Hoses run down the front of the robot's fast vertical arm and would flap or snag on the mould. Give them a duct, and give the gripper's hoses a place to plug in.

Datum: the arm's lower end, middle of its 80 mm wide front face. Two T-slots for M5 nuts run the full length at x = ±20. Valves sit on a plate that starts 1,039 mm up; the hoses enter from there. Six 6 mm hoses and two 2.5 mm cables come down. Four of the hoses end in bulkhead couplings with M8 × 1 studs and 14 mm bodies, which should point down and to the right, away from the wrist below the arm. The other two hoses and both cables go on to the wrist, on its right. The hoses need somewhere to be tied. Acceleration is 20 m/s². 300 a year.

Mass on this arm costs speed, so the duct is 1.5 mm aluminium sheet, laser cut and bent. It is a shallow channel 80 mm wide and 35 mm deep, from 89 to 1,017 mm up. The arm's face closes its back.

Toward the bottom the channel flares to the right. The flare ends in a slanted wall about 92 mm long, which faces roughly 34° off straight down. Four 8.4 mm holes at 17 mm pitch take the couplings and leave 3 mm between their bodies. A fifth hole, 18 mm, passes the wrist's hoses and cables. Its centre is 12.3 mm from the wall's lower end, which leaves 3.3 mm of metal there and 3.8 mm beside the last coupling's hole. Set 4 mm nearer the end, it would break out there in a gap about 7 mm wide, with sharp points beside the hoses.

End walls at top and bottom stiffen the channel. The upper one has a 58 × 19 mm opening for the hoses. Each end wall folds again into a tab that lies on the arm, with two M5 screws into the T-slots, so the arm needs no extra holes. Two small holes in the flare hold tie mounts. Powder coated.

The part in OpenSCAD (millimetres):

```openscad
// Guard. Duct for the hoses down the front of the arm; it flares to the wall that holds the tool couplings.
// Its own y is up: y = 0 is 297 mm above the arm's lower end, and z = 0, the back of the front sheet,
// is 33.5 mm in front of the arm's face.

$fn = 96;
eps = 0.01;

CLEAR_3 = 3.4;
CLEAR_5 = 5.5;
Y_W = 80;
SLOT_X = 20;
GUARD_T = 1.5;
GUARD_D = 35;
GUARD_Z = [-205, 717];
GUARD_FLARE = [[37, -20], [120, -152]];
GUARD_WING = 50;
GUARD_TAB = 16;
COUPLINGS = [13, 30, 47, 64];
TIE_MOUNTS = [34, 71];

function unit(v) = v / norm(v);

// Points of the arc about c, from angle a0 to a1.
function arc(c, r, a0, a1, n = 24) =
    [for (i = [0:n]) let (a = a0 + (a1 - a0) * i / n) c + r * [cos(a), sin(a)]];

GUARD_SCREWS = [for (x = [-SLOT_X, SLOT_X], z = [GUARD_Z[0] - 14, GUARD_Z[1] + 14]) [x, z]];
GUARD_HEEL = [Y_W / 2 + 2, GUARD_Z[0]];
GUARD_RUN = unit(GUARD_HEEL - GUARD_FLARE[1]);
GUARD_OUT = [-GUARD_RUN[1], GUARD_RUN[0]];
TIE_MOUNT_AT = [for (u = TIE_MOUNTS) GUARD_FLARE[1] + GUARD_RUN * u - GUARD_OUT * 9];

t = GUARD_T;
low = GUARD_Z[0];
high = GUARD_Z[1];
neck = GUARD_FLARE[0];
tip = GUARD_FLARE[1];
half = neck[0];
depth = GUARD_D - 2 * t;
flare = unit(tip - neck);
wall = [tip + GUARD_RUN, GUARD_HEEL - GUARD_RUN];

// A rectangle between those edges, with corners of radius r.
module pad(x0, x1, y0, y1, r) {
    translate([x0 + r, y0 + r])
        offset(r = r)
            square([x1 - x0 - 2 * r, y1 - y0 - 2 * r]);
}

// Puts x along the edge a-b and y to the edge's left.
module on_edge(a, b) {
    translate([a[0], a[1], 0])
        rotate([0, 0, atan2(b[1] - a[1], b[0] - a[0])])
            children();
}

// Bends a flange down off the edge a-b of the front sheet, to the edge's left, with an inside radius of t.
// reach is its flat length; tab is that of a second flange, bent outwards off its end.
module flange(a, b, reach, tab = 0) {
    foot = -t - reach;
    on_edge(a, b)
        rotate([90, 0, 90])
            linear_extrude(norm(b - a))
                polygon(concat(
                    [[-eps, t]],
                    arc([0, -t], 2 * t, 90, 0),
                    tab > 0
                        ? concat(
                            arc([3 * t, foot], t, 180, 270),
                            [[3 * t + tab, foot - t], [3 * t + tab, foot - 2 * t]],
                            arc([3 * t, foot], 2 * t, 270, 180))
                        : [[2 * t, foot], [t, foot]],
                    arc([0, -t], t, 0, 90),
                    [[-eps, 0]]
                ));
}

module hole(d) {
    cylinder(d = d, h = 4 * t, center = true);
}

difference() {
    union() {
        linear_extrude(t)
            polygon([[-half, low], [-half, high], [half, high], neck, tip, GUARD_HEEL]);
        flange([-half, low + 1], [-half, high - 1], depth);
        flange([half, high - 1], [half, neck[1] + 22], depth);
        flange(neck + flare * 7, tip - flare, GUARD_WING);
        flange(wall[0], wall[1], depth);
        for (e = [[-1, low], [1, high]])
            flange([-e[0] * (half - 1), e[1]], [e[0] * (half - 1), e[1]], depth - 2 * t, GUARD_TAB);
    }

    on_edge(wall[0], wall[1])
        translate([0, t, -t - depth / 2]) {
            for (u = COUPLINGS)
                translate([u - 1, 0, 0])
                    rotate([90, 0, 0])
                        hole(8.4);
            // near the last coupling, so that the hole stays closed at the wall's end
            translate([COUPLINGS[3] + 16, 0, 0])
                rotate([90, 0, 0])
                    hole(18);
        }

    // hose way
    on_edge([-(half - 1), high], [half - 1, high])
        translate([0, 2 * t + eps, -t])
            rotate([90, 0, 0])
                linear_extrude(t + 2 * eps)
                    pad(7, 2 * half - 9, -(depth - 2 * t - 5), -5, 4);

    for (p = TIE_MOUNT_AT)
        translate([p[0], p[1], 0])
            hole(CLEAR_3);

    for (p = GUARD_SCREWS)
        translate([p[0], p[1], t - GUARD_D])
            hole(CLEAR_5);
}
```
